- One sheet of the stator core in an outer-rotor, three-phase wheel motor; the finished core is 22 mm long.
- All sizes from the motor's axis. Outside: 40 magnets turning with their inner faces at radius 50.5, over a 0.5 mm air gap. Inside: an aluminium hub seat of Ø69.95.
- A 2 mm pin, centred on radius 35, lies half in the hub and half in the core and keeps the core from turning.
- Each tooth is wound in place with 22 turns of wire, 0.70 mm over the enamel, on a 0.2 mm insulating coat.
- Peak torque 13 N m; top speed 1,700 rpm.
- Wanted: 63,000 a year.

Forty poles at 1,700 rpm reverse the field at 1,700/60 × 20 = 567 Hz, so eddy currents call for thin sheet. I take 0.35 mm M270-35A; 63 sheets make 22.05 mm. At 63,000 a year a progressive die is the obvious process.

Thirty-six slots give each phase twelve coils. They repeat in four equal groups, which balances the pull on the rotor. The teeth are 3.6 mm wide with parallel sides, so a coil fits alike along their length. The yoke is 2.5 mm deep; each side of it carries half a tooth's flux, which needs only 1.8.

Tooth tips spread to leave 2 mm mouths, enough for the 0.70 wire to pass. Slot corners have a 0.4 mm radius. The half-round notch for the pin lies under a tooth, where the steel behind it is deepest.

CAD program (build123d, mm):

```python
"""Lamination."""

from functools import cache
from math import cos, radians, sin
from build123d import *

STATOR_PLAY = 0.05
STATOR_D = 100
STATOR_BORE = 70
SHEET = 0.35
SLOTS = 36
YOKE_R = 37.5
TOOTH_W = 3.6
TOOTH_R = 48.2
TIP_R = 49.1
SLOT_MOUTH = 2
SLOT_CORNER = 0.4
PIN_D = 2
PIN_ANGLE = 275  # under a tooth


def polar(r, angle):
    return r * cos(radians(angle)), r * sin(radians(angle))


def turned(point, angle):
    return tuple(Vector(*point).rotate(Axis.Z, angle))[:2]


def slot_outline():
    """Corners of one stator slot about +x, running out past the tips."""
    half = 180 / SLOTS
    side = [(STATOR_D / 2 + 0.4, SLOT_MOUTH / 2), (TIP_R, SLOT_MOUTH / 2), turned((TOOTH_R, -TOOTH_W / 2), half), turned((YOKE_R, -TOOTH_W / 2), half)]
    return side + [(x, -y) for x, y in side[::-1]]


@cache
def lamination_plan():
    with BuildSketch() as slot:
        Polygon(*slot_outline(), align=None)
        fillet(slot.vertices().filter_by_position(Axis.X, 0, TOOTH_R + 0.5), SLOT_CORNER)
    with BuildSketch() as plan:
        Circle(STATOR_D / 2)
        Circle(STATOR_BORE / 2, mode=Mode.SUBTRACT)
        with PolarLocations(0, SLOTS):
            add(slot.sketch, mode=Mode.SUBTRACT)
        with Locations(polar(STATOR_BORE / 2, PIN_ANGLE)):
            Circle((PIN_D + STATOR_PLAY) / 2, mode=Mode.SUBTRACT)
    return plan.sketch


with BuildPart() as sheet:
    extrude(lamination_plan(), SHEET)

result = sheet.part
```
